This box encloses the terminals of three heavy-duty connectors beside the base of a robot that works in brick dust, and must keep IP65. A sheet lid of 258 x 122 mm closes its back. Measured from the lid's lower edge and centre line, the connectors stand on the opposite face, 70 mm up, at 0 and 76 mm to each side; each needs an opening of 35 x 65 and M4 screws on 32 x 83, and reaches 22 mm in behind its face. The lid has a cable opening of 112 x 36, centred 32 mm up, under an outside frame 147 mm wide. Three leads of 15 mm, one of 11, five of 7 and an earth lead of 5 fan out inside, and a 10 mm air hose enters at one end through an M16 x 1.5 fitting. We need 100 a year.

Dust and water must stay out, so I want one piece with no seams and no screw hole that breaks through. At 100 a year a casting die wouldn't pay. I mill a tub from 6061 plate, 258 x 122 x 74 mm, first from its open back and then from its front. A third setting, on end, drills and threads the air fitting's hole.

The walls are 14 mm all round. That holds the lid's M5 threads in the rim and the connectors' M4 threads in the front, all blind: the M4 drillings end 12.6 mm deep. It also gives the air fitting a full thread.

The room is 60 mm deep. The connectors take 8 mm of it, which leaves 52 mm for the cores to fan out. Eight screws draw the lid down on a bead of liquid sealant, which runs all round the rim; bare metal faces wouldn't keep water out. The two in the middle of the lower edge stand 80.5 mm from the centre line, clear of the cable frame, which ends at 73.5. The room's corners have a radius of 14 mm, so a stout cutter can clear it.

CAD program (CadQuery, mm):

```python
"""Terminal box. A tub that shuts in the connectors' terminals; the bracket is its lid.

x runs out from the robot's slew axis, and the lid meets the rim at x = 575. y is measured from the lid's centre line,
and z from the robot's mounting face, which lies 2 mm below the lid's lower edge.
"""

import cadquery as cq


def corners(half_x, half_y, about=(0, 0)):
    return [(about[0] + i * half_x, about[1] + j * half_y) for i, j in ((1, 1), (-1, 1), (-1, -1), (1, -1))]


PITCH = {4: 0.7, 5: 0.8, 6: 1, 8: 1.25, 10: 1.5, 12: 1.75, 16: 2, 20: 2.5}
TAP_DRILL = {4: 3.3, 5: 4.2, 6: 5, 8: 6.8, 10: 8.5, 12: 10.2, 16: 14, 20: 17.5}
DRILL_POINT = 0.3  # height of a 118 degree point, in diameters
TONGUE_W = 280
ENTRY = (147, 58, 20)
BRACKET_R, BRACKET_T, BRACKET_BEND = 570, 5, 6
BRACKET_ARM_Z = (2, 38)
TERMINAL_W, TERMINAL_H, TERMINAL_D = TONGUE_W - 2 * (BRACKET_BEND + BRACKET_T), 122, 74  # the box behind the connectors
TERMINAL_Z = BRACKET_ARM_Z[0] + TERMINAL_H / 2  # all of it stands above the mounting face
TERMINAL_WALL, TERMINAL_CORNER, AIR_INLET_AT = 14, 6, (28, 86)
TERMINAL_BACK = BRACKET_R + BRACKET_T
TERMINAL_FRONT = TERMINAL_BACK + TERMINAL_D
CONNECTOR_YS, CONNECTOR_Z = (-76, 0, 76), 72
CONNECTOR_HOLES = (32, 83)
CONNECTOR_CUT = (35, 65)
PORT_THREAD = (16, 1.5)


def tapped(face, spots, size, thread):
    """Blind tapped holes, each with its thread and drill point, to cut from a face whose normal points out of the metal."""
    r, depth = TAP_DRILL[size] / 2, thread + 3 * PITCH[size]
    section = [(0, 1), (size / 2, 1), (size / 2, -thread), (r, -thread), (r, -depth), (0, -depth - DRILL_POINT * 2 * r)]
    tool = cq.Workplane("XZ").polyline(section).close().revolve(360, (0, 0), (0, 1)).val()
    return cq.Workplane(face).pushPoints(spots).eachpoint(lambda at: tool.moved(at), True)


TERMINAL_SCREWS = corners(TERMINAL_W / 2 - 9, TERMINAL_H / 2 - 9, (0, TERMINAL_Z)) + [
    (i * y, TERMINAL_Z + j * (TERMINAL_H - TERMINAL_WALL) / 2)
    for i in (1, -1)
    for j, y in ((1, TERMINAL_W / 6), (-1, ENTRY[0] / 2 + 7))
]

back = cq.Workplane("YZ", origin=(TERMINAL_BACK, 0, 0))

room = (
    back.center(0, TERMINAL_Z)
    .rect(TERMINAL_W - 2 * TERMINAL_WALL, TERMINAL_H - 2 * TERMINAL_WALL)
    .extrude(TERMINAL_D - TERMINAL_WALL)
    .edges("|X")
    .fillet(14)
)
connector_cuts = (
    back.pushPoints([(y, CONNECTOR_Z) for y in CONNECTOR_YS])
    .rect(*CONNECTOR_CUT)
    .extrude(TERMINAL_D)
    .edges("|X")
    .fillet(4)
)

# The screws' holes are blind, so the box stays tight.
screw_holes = tapped(
    cq.Plane(origin=(TERMINAL_BACK, 0, 0), xDir=(0, 1, 0), normal=(-1, 0, 0)),
    [(y, -z) for y, z in TERMINAL_SCREWS],
    5,
    13,
)
connector_holes = tapped(
    cq.Plane(origin=(TERMINAL_FRONT, 0, 0), xDir=(0, 1, 0), normal=(1, 0, 0)),
    [p for y in CONNECTOR_YS for p in corners(CONNECTOR_HOLES[0] / 2, CONNECTOR_HOLES[1] / 2, (y, CONNECTOR_Z))],
    4,
    9.5,
)
side = cq.Plane(
    origin=(TERMINAL_BACK + AIR_INLET_AT[0], TERMINAL_W / 2, AIR_INLET_AT[1]), xDir=(1, 0, 0), normal=(0, 1, 0)
)
air_inlet = cq.Workplane(side).circle(PORT_THREAD[0] / 2).extrude(-(TERMINAL_WALL + 3 * PORT_THREAD[1]))

box = (
    back.center(0, TERMINAL_Z)
    .rect(TERMINAL_W, TERMINAL_H)
    .extrude(TERMINAL_D)
    .edges("|X")
    .fillet(TERMINAL_CORNER)
    .cut(room)
    .cut(connector_cuts)
    .cut(screw_holes)
    .cut(connector_holes)
    .cut(air_inlet)
)

result = box
```
